- Carries one motor of a quadcopter; the same piece must fit all four corners.
- Datum: motor axis, x toward the tip.
- Motor on top: M3 screws on 16 and 19 mm circles, 25 mm base. Its shaft end projects 4 mm within an 8 mm circle.
- Two plates 5.5 mm apart grip the inner end. An M3 clamp bolt passes at x = -82.65.
- An M3 board screw from below must thread into the arm at x = -91.15 and run on through, 20 mm above the top face, to carry the boards. Any insert for the thread must stay below that face.
- An M2 screw passes at x = -98.5, 1.16 mm to either side.
- The root enters a notch 10.06 mm wide from x = -94.1 to -100.1, closing to a point at -104.1.
- Loads: 18 N up at the motor; 300 N in a crash.
- At most 12.5 g, and it must not conduct.
- 4,000 a year.

The plates fix the thickness at 5.5 mm, which leaves material and width. The sheet has 0.8 mm faces of glass-epoxy, fibres along the arm, bonded to a 3.9 mm phenolic core. It insulates and gives about 12.3 g. The arm is routed, with an outline symmetrical about its centre line, so one shape fits every corner.

It is 9.7 mm wide at the neck and grows to 16.6 mm at the clamp bolt, where bending peaks. Solid phenolic laminate weighs only about 11 g, but thrust gives it 18 × 82.65 / (13.5 × 5.5² / 6) = 22 MPa there. At 145 MPa it breaks at about 119 N, far short of the 300 N crash load. Hence the glass faces. With the core a fifth as stiff as the faces, 300 N gives them 300 × 82.65 × 2.75 / (13.5 × (5.5³ - 0.8 × 3.9³) / 12) = 510 MPa, against about 600 MPa in compression; thrust gives them 31 MPa. The margin in a crash is thin, so load a sample to 300 N between its two plates before ordering.

Four radial slots take both motor patterns. A relief 8.8 mm wide and 4.5 mm deep clears the shaft and keeps a 1 mm floor. The board screw's press nut sits in a recess 1.6 mm deep, 0.1 mm below the face. The recess cuts through the upper glass layer and leaves 4.2 mm of its width, so watch this spot too when the sample is loaded. A 4.6 mm root hole passes the M2 screw on either side.

CAD program (CadQuery, mm):

```python
"""Arm."""

import math
import cadquery as cq

ARM_T = 5.5  # bonded sheet: 3.9 phenolic core between 0.8 glass-epoxy faces, fibres along X
EDGE_BREAK = 0.25
M3_HOLE = 3.2
M3_CLOSE = 3.1  # the holes that locate an arm
NUT_H = 1.5
NUT_HOLE, NUT_SEAT_D = 4.2, 5.8
ARM_NUT_SINK = NUT_H + 0.1  # the nut ends just under the arm's face
STACK = 30.5
SMALL_STACK = 20
DIAGONAL = 225
ARM_ANGLE = 36
ARM_COS, ARM_SIN = math.cos(math.radians(ARM_ANGLE)), math.sin(math.radians(ARM_ANGLE))
STACK_TO_MOTOR = math.sqrt((DIAGONAL / 2) ** 2 - (STACK / 2 * (ARM_COS - ARM_SIN)) ** 2) - STACK / 2 * (ARM_COS + ARM_SIN)
STACK_TO_BOLT = 8.5
ARM_PAD = [(21.8, 0, 5.6), (7.2, 10.8, 5), (0, 9.2, 10), (-7.8, 12.5, 4), (-18, 4.7, 18)]
ARM_SHANK = [(-65, 5.7, 80), (-83.5, 8.6, 6)]
ROOT_HALF, ROOT_CORNER, ROOT_TIP = 5, -100, -104
ARM_ROOT = [(-89.5, ROOT_HALF, 6), (ROOT_CORNER, ROOT_HALF, 1.5), (ROOT_TIP, 0, 1.5)]
MOTOR_PATTERNS = (16, 19)  # 2306 motor, M3, between opposite holes
SHAFT_RELIEF, RELIEF_DEPTH = 8.8, 4.5
TIP_HOLE, TIP_HOLE_AT = 5, 11.8
ROOT_HOLE, ROOT_HOLE_AT = 4.6, -STACK_TO_MOTOR - (STACK - SMALL_STACK) / 2 * (ARM_COS + ARM_SIN)  # passes an M2 board screw in any of the four places


def rounded(corners):
    """A closed outline inside corners (x, y, radius)."""
    outline = cq.Workplane("XY")
    for i, (x, y, r) in enumerate(corners):
        corner = cq.Vector(x, y)
        before = (cq.Vector(*corners[i - 1][:2]) - corner).normalized()
        after = (cq.Vector(*corners[(i + 1) % len(corners)][:2]) - corner).normalized()
        half_angle = before.getAngle(after) / 2
        start = corner + before * (r / math.tan(half_angle))
        middle = corner + (before + after).normalized() * (r / math.sin(half_angle) - r)
        end = corner + after * (r / math.tan(half_angle))
        outline = outline.lineTo(start.x, start.y) if i else outline.moveTo(start.x, start.y)
        outline = outline.threePointArc((middle.x, middle.y), (end.x, end.y))
    return outline.close()


def along(half):
    """Completes a half outline about the X axis."""
    return half + [(x, -y, r) for x, y, r in reversed(half) if y]


def motor_slots(width):
    """Four radial slots that take both motor patterns."""
    return (
        cq.Workplane("XY")
        .polarArray(sum(MOTOR_PATTERNS) / 4, 45, 360, 4)
        .slot2D((MOTOR_PATTERNS[1] - MOTOR_PATTERNS[0]) / 2 + width, width)
        .extrude(ARM_T)
    )


arm = (
    rounded(along(ARM_PAD + ARM_SHANK + ARM_ROOT))
    .extrude(ARM_T)
    .faces(">Z")
    .edges()
    .chamfer(EDGE_BREAK)
    .cut(motor_slots(M3_HOLE))
)

result = (
    arm.copyWorkplane(cq.Workplane("XY", origin=(0, 0, ARM_T)))
    .pushPoints([(0, 0)])
    .hole(SHAFT_RELIEF, RELIEF_DEPTH)
    .pushPoints([(TIP_HOLE_AT, 0)])
    .hole(TIP_HOLE)
    .pushPoints([(STACK_TO_BOLT - STACK_TO_MOTOR, 0)])
    .hole(M3_CLOSE)
    .pushPoints([(ROOT_HOLE_AT, 0)])
    .hole(ROOT_HOLE)
    .pushPoints([(-STACK_TO_MOTOR, 0)])
    .cboreHole(NUT_HOLE, NUT_SEAT_D, ARM_NUT_SINK)
)
```
